The torso of a greeting robot is bolted to a deck on top of the wheeled base. This note is for that deck; 1,000 a year.

Coordinates are x to the left and y to the rear, from the middle of the wheel axle.
- Four posts below, M6 from above: (±168, -112) and (±118, 103).
- Torso foot on top, 300 wide, y from -120 to -10: four M8 bolts from above at (±118, -101) and (±118, -29). Nobody can hold a nut underneath.
- Two cable grommets for 36 mm holes: (±62, -62).
- Base cover: M4 screws from above at (0, -152) and (±90, -152).
- Two M4 spacers for a hatch: (±60, 102).

With a visitor pushing the screen backward, each rear post pushes up with about 220 N. The deck must not take a permanent bend. It is hidden, indoors and dry.

All the interfaces lie in one plane, so a flat laser-cut plate does the job. I use S235, 3 mm thick.

The rear posts set the thickness. A window of 170 x 90 lies between them and the torso foot. Beside its front corner, at y = 5, a strip about 87 mm wide is left on each side. There 220 N x 98 mm = 21.5 N m gives about 165 MPa, under the 235 MPa yield. A 2 mm plate would reach 370.

The outline runs from post to post and ends 14 mm outside their centres at the sides, 364 wide in front and 264 at the rear. The front edge reaches to y = -164 for the cover's screws.

Nuts must stay put by themselves. M8 weld nuts sit under the four 9 mm bolt holes, and M4 clinch nuts in five drilled 5.4 mm holes. The plate is powder coated once the nuts are on, with the threads masked.

The part in CadQuery (millimetres):

```python
"""Upper deck."""

import cadquery as cq

CLEAR = {2.5: 2.9, 3: 3.4, 4: 4.5, 5: 5.5, 6: 6.6, 8: 9, 10: 11}  # ISO 273 clearance holes
CLINCH_HOLE = {3: 4.2, 4: 5.4, 5: 6.4}  # for clinch nuts and standoffs
UPPER_T = 3
TALL_POSTS = [(-168, -112), (168, -112), (-118, 103), (118, 103)]
HARNESS_HOLES, HARNESS_HOLE_D = [(-62, -62), (62, -62)], 36
TONGUE_SCREWS = [(-90, -152), (0, -152), (90, -152)]
BASE_HATCH_UPPER = [(-60, 102), (60, 102)]
FOOT_Y = -65
FOOT_BOLT_PITCH = (236, 72)

# Corners (x, y, radius)
OUTLINE = [(-110, -164, 10), (110, -164, 10), (182, -122, 10), (182, -60, 20), (132, 114, 12), (-132, 114, 12), (-182, -60, 20), (-182, -122, 10)]

plate = cq.Workplane("XY").polyline([(x, y) for x, y, _ in OUTLINE]).close().extrude(UPPER_T)
for x, y, radius in OUTLINE:
    plate = plate.edges(cq.selectors.NearestToPointSelector((x, y, UPPER_T / 2))).fillet(radius)

window = (
    cq.Workplane("XY")
    .center(0, 44)
    .rect(170, 90)
    .extrude(UPPER_T)
    .edges("|Z")
    .fillet(25)
)

result = (
    plate.cut(window)
    .faces(">Z")
    .workplane(origin=(0, 0, 0))
    .tag("top")
    .pushPoints(HARNESS_HOLES)
    .hole(HARNESS_HOLE_D)
    .workplaneFromTagged("top")
    .pushPoints(TALL_POSTS)
    .hole(CLEAR[6])
    .workplaneFromTagged("top")
    .center(0, FOOT_Y)
    .rarray(*FOOT_BOLT_PITCH, 2, 2)
    .hole(CLEAR[8])
    .workplaneFromTagged("top")
    .pushPoints(TONGUE_SCREWS + BASE_HATCH_UPPER)
    .hole(CLINCH_HOLE[4])
)
```
